The balance's screen stands in front of its base, in a two-part housing. You have the lower part, which carries the rest.

Heights are from the bench, widths from the middle, and depths forward from the base's front wall.

- **Base wall:** flat up to 42 mm, its foot set back by 3.5 degrees. Above that it leans back at the same angle, so the joint's upper edge stands 2 mm clear of it. M4 threads at ±68 mm, 32 mm up. A cable grommet, 16.4 mm across, at 50 mm left, 27 mm up.
- **Upper shell:** the joint starts 59 mm up at the wall and falls forward at 20 degrees for 111 mm. It widens from 198 to 205 mm; its front bows out 5.5 mm. Screw bosses for 2.9 mm tapping screws at ±89 mm, 43 and 86 mm down the slope.
- **Rubber guards:** two, 20 mm across and 8 mm high, stuck underneath at ±60 mm, 53 mm forward of the wall's foot. They must clear the bench by 3 mm.

It carries a 170 g display and light touches. Spills of water and 70% ethanol; 10 to 30 °C. 4,000 a year, one side slide per mould.

The sloping joint, the upright wall and the bench make this shell a wedge. At 4,000 a year a mould pays, so it is ABS with even 2.2 mm walls. How ABS stands repeated ethanol is still to be tested.

The floor is level and 11 mm up, which gives the 8 mm guards their 3 mm. Toward the front the underside rises at about 15 degrees.

The mould opens square to the joint. The back wall then has 16.5 degrees of draft from its own slope, and the screw wells point the same way. The shell is 19 to 35 mm deep at the screws. Wells of 6.4 mm therefore run up from below to within 3 mm of the joint, so short screws reach the upper shell.

Only the three holes in the back need the slide. It moves along the joint, so the holes run 16.5 degrees askew to the M4 screws. They are about 5.3 mm wide to allow for that. The third hole, 19 mm, clears the grommet's rim.

The part in CadQuery (millimetres):

```python
"""Lower shell.

It is drawn square to the joint. The origin is the middle of the screen face's upper edge, 69 mm above the bench;
y points up the slope, z squarely out of the screen, and the joint lies at z = -11.
BOTTOM, SEAM, FRONT and DOCK are in the balance's own frame, level, with its origin on the bench 139 mm behind
the front wall. TERMINAL is the shell's place in that frame.
"""

from math import radians, tan
import cadquery as cq

DRAFT = 3.5
BOTTOM = 11
SEAM = 42
FRONT = -139
DOCK_X, DOCK_Z = 68, 32  # screws that hold the terminal to the base
DUCT_X, DUCT_Z, DUCT_D = -50, 27, 14  # terminal cable
DOCK_HOLES = [(-DOCK_X, DOCK_Z, 5.2), (DOCK_X, DOCK_Z, 5.2), (DUCT_X, DUCT_Z, DUCT_D + 5)]
TERMINAL = cq.Location((0, -144, 69), (1, 0, 0), 20)
TERM_REAR, TERM_FRONT, TERM_SIDE, TERM_BOW = 198, 204.5, 111, 5.5
SHELL = 2.2
SHELL_H = 11
SHELL_SCREWS = [(s * 89, y) for y in (-43, -86) for s in (-1, 1)]
REARWARD = (0, 1, 0)


def lean(height, angle=DRAFT):
    return height * tan(radians(angle))


DOCK = cq.Plane((0, FRONT, SEAM), (1, 0, 0), (0, -1, -lean(1)))  # the base's front wall


def on_dock(x, z):
    return cq.Location(DOCK) * cq.Location((x, z - SEAM, 0))


def cone(d, length, draft, start, way):
    """A drafted round core, d across at its start and widening along way."""
    return cq.Solid.makeCone(d / 2, d / 2 + lean(length, draft), length, cq.Vector(*start), cq.Vector(*way))


def bosses(places, d, tip, root, draft=2):
    """Drafted round bosses or cores, d across at z = tip and widening toward z = root."""
    way = (0, 0, 1 if root > tip else -1)
    return cq.Workplane().newObject([cone(d, abs(root - tip), draft, (x, y, tip), way) for x, y in places])


def lofted(*levels):
    """A ruled solid through (z, outline) levels."""
    return cq.Solid.makeLoft([outline.moved(cq.Location((0, 0, z))) for z, outline in levels], True)


def trapezoid(front, rear, y_front, y_rear, bow_front, corner):
    """An outline with straight sides and a bowed front."""
    outline = (
        cq.Workplane()
        .moveTo(-front / 2, y_front)
        .threePointArc((0, y_front - bow_front), (front / 2, y_front))
        .lineTo(rear / 2, y_rear)
        .lineTo(-rear / 2, y_rear)
        .close()
        .val()
    )
    return outline.fillet2D(corner, outline.Vertices())


def terminal_plan(inset=0, front=0, rear=0, side=0):
    """The terminal's outline, drawn in all round, and further at the front, the rear and the sides."""
    narrow = 2 * (inset + side)
    return trapezoid(
        TERM_FRONT - narrow - front * (TERM_FRONT - TERM_REAR) / TERM_SIDE,
        TERM_REAR - narrow,
        inset + front - TERM_SIDE,
        -inset - rear,
        TERM_BOW,
        max(2.4 - inset, 0.8),
    )


def half_space(plane, offset=0):
    """A block that fills the side of the plane its normal points to."""
    return cq.Workplane(plane).workplane(offset=offset).rect(1000, 1000).extrude(500)


def lower_body(inset=0):
    """The wedge under the terminal: its chin recedes, its floor is level, its back lies on the base"""
    land, deep, chin = 1, 50, 35
    shift = inset * tan(radians(45 - chin / 2))
    wedge = lofted(
        (0, terminal_plan(inset - 0.5, rear=-10)),
        (shift - SHELL_H - land, terminal_plan(inset - 0.15, rear=-10)),
        (shift - SHELL_H - land - deep, terminal_plan(inset, deep / tan(radians(chin)), -10, 2)),
    )
    body = cq.Workplane(obj=wedge).intersect(half_space(cq.Plane((0, 0, -SHELL_H), (1, 0, 0), (0, 0, -1))))
    for plane in cq.Plane((0, 0, BOTTOM), (1, 0, 0), (0, 0, 1)), DOCK:
        body = body.intersect(cq.Workplane(obj=half_space(plane, inset).val().moved(TERMINAL.inverse)))
    return body


def shell_wells():
    return bosses(SHELL_SCREWS, 6.4, -SHELL_H - 3, -60, 0.7)


def dock_pins():
    """The cores of the three holes in the lower shell's back."""
    pins = []
    for x, z, d in DOCK_HOLES:
        place = TERMINAL.inverse * on_dock(x, z) * cq.Location((0, 0, SHELL / 2))
        px, py, pz = place.toTuple()[0]
        pins.append(cone(d, 54, 1, (px, py - 4, pz), REARWARD))
    return cq.Workplane().newObject(pins)


result = (
    lower_body()
    .cut(lower_body(SHELL).cut(bosses(SHELL_SCREWS, 10, -SHELL_H, -60, 0.7)))
    .cut(shell_wells())
    .cut(bosses(SHELL_SCREWS, 3.4, -SHELL_H, -SHELL_H - 3, 1))
    .cut(dock_pins())
)
```
